On top of each corner of an outdoor rover stands an upright steering motor whose outside spins, and it needs a cover against rain, grit and fingers; eight covers are needed a year. Heights count from the gearbox's mounting face: the 42 mm gearbox ends at 40 mm, a fixed flange of 43 mm diameter runs from 43 to 57 with two opposite M3 threads at 48, and the 42.8 mm rotor turns between 60 and 88. A cable plug stands out at one side, a quarter turn from the threads, reaching 33.5 mm from the axis, 16 mm wide and 50 to 57 mm high, and its cables arrive from below; the 65 W motor also has to shed its heat.

The cover must not touch the spinning rotor, so it is located only on the fixed flange. A 43.4 mm bore slides over the flange, and two M3 screws hold it from the sides. Above, the bore widens to 45.4 mm and leaves 1.3 mm round the rotor and 1.4 mm over it.

The collar at the flange is 52 mm across, with 4.3 mm of wall for the sunk screw heads. The rest is 48 mm with a 1.3 mm wall, since it carries nothing.

A box on one side houses the plug and is open only underneath, so that rain runs past while cables enter. Three slots, 3 mm high, let warm air out just above the flange. Four small ears stand round the collar.

Sintered PA12 forms the thin walls, the side box and the slots in one piece, and eight a year would not pay for a mould.

CAD program (CadQuery, mm):

```python
"""Steering cap."""

import cadquery as cq

BOTH = (-1, 1)
LEAD_IN = 0.6  # chamfer at seats
CLEAR = {2.5: 2.9, 3: 3.4, 4: 4.5, 5: 5.5, 6: 6.6}

GEARBOX_LENGTH = 40
GEARMOTOR_LENGTH = 88
MOTOR_FLANGE = 43
CAP_SCREW_Z = 48
CAP_COLLAR, CAP_COLLAR_TOP, CAP_OUTSIDE = 52, 57, 48
ROTOR, ROTOR_ROOM = 42.8, 1.3  # a cap seats on the motor's flange and stands this far off its outer rotor


def motor_cap(start):
    """Covers a flat motor from start; two screws go into its flange."""
    top = GEARMOTOR_LENGTH + 3
    body = (
        cq.Workplane("XY", origin=(0, 0, start))
        .circle(CAP_COLLAR / 2)
        .extrude(CAP_COLLAR_TOP - start)
        .faces(">Z")
        .workplane()
        .circle(CAP_OUTSIDE / 2)
        .extrude(top - CAP_COLLAR_TOP)
        .faces("<Z or >Z")
        .edges()
        .chamfer(1)
    )
    body = body.cut(
        cq.Workplane("XZ", origin=(0, 0, CAP_SCREW_Z)).circle(CLEAR[3] / 2).extrude(CAP_COLLAR, both=True)
    )
    for a in BOTH:
        body = body.cut(cq.Workplane("XZ", origin=(0, a * 24, CAP_SCREW_Z)).circle(7 / 2).extrude(-a * 3))
    return body


def motor_room(start):
    step = CAP_COLLAR_TOP - 2
    seat = (MOTOR_FLANGE + 0.4) / 2
    room = ROTOR / 2 + ROTOR_ROOM
    top = GEARMOTOR_LENGTH + 1.4
    return (
        cq.Workplane("XZ")
        .polyline([
            (0, start),
            (seat + LEAD_IN, start),
            (seat, start + LEAD_IN),
            (seat, step),
            (room, step),
            (room, top),
            (0, top),
        ])
        .close()
        .revolve(360, (0, 0), (0, 1))
    )


# cooling slots over the motor's flange
slots = (
    cq.Workplane("XY", origin=(0, 0, 58))
    .polarArray(MOTOR_FLANGE / 2, 90, 180, 3)
    .rect(14, 26)
    .extrude(3)
)

# plug housing
housing = (
    cq.Workplane("XY", origin=(28.5, 0, 42))
    .rect(17, 24)
    .extrude(36)
    .edges("|Z")
    .fillet(2)
)

ears = (
    cq.Workplane("XY", origin=(0, 0, GEARBOX_LENGTH))
    .polarArray(48 / 2, 45, 360, 4)
    .circle(9 / 2)
    .extrude(CAP_COLLAR_TOP - GEARBOX_LENGTH - 3)
)

plug_pocket = (
    cq.Workplane("XY", origin=(26.5, 0, GEARBOX_LENGTH))
    .rect(17, 20)
    .extrude(76 - GEARBOX_LENGTH)
)

cap = (
    motor_cap(GEARBOX_LENGTH)
    .cut(slots)
    .union(housing)
    .union(ears)
    .cut(motor_room(GEARBOX_LENGTH))
    .cut(plug_pocket)
)

result = cap
```
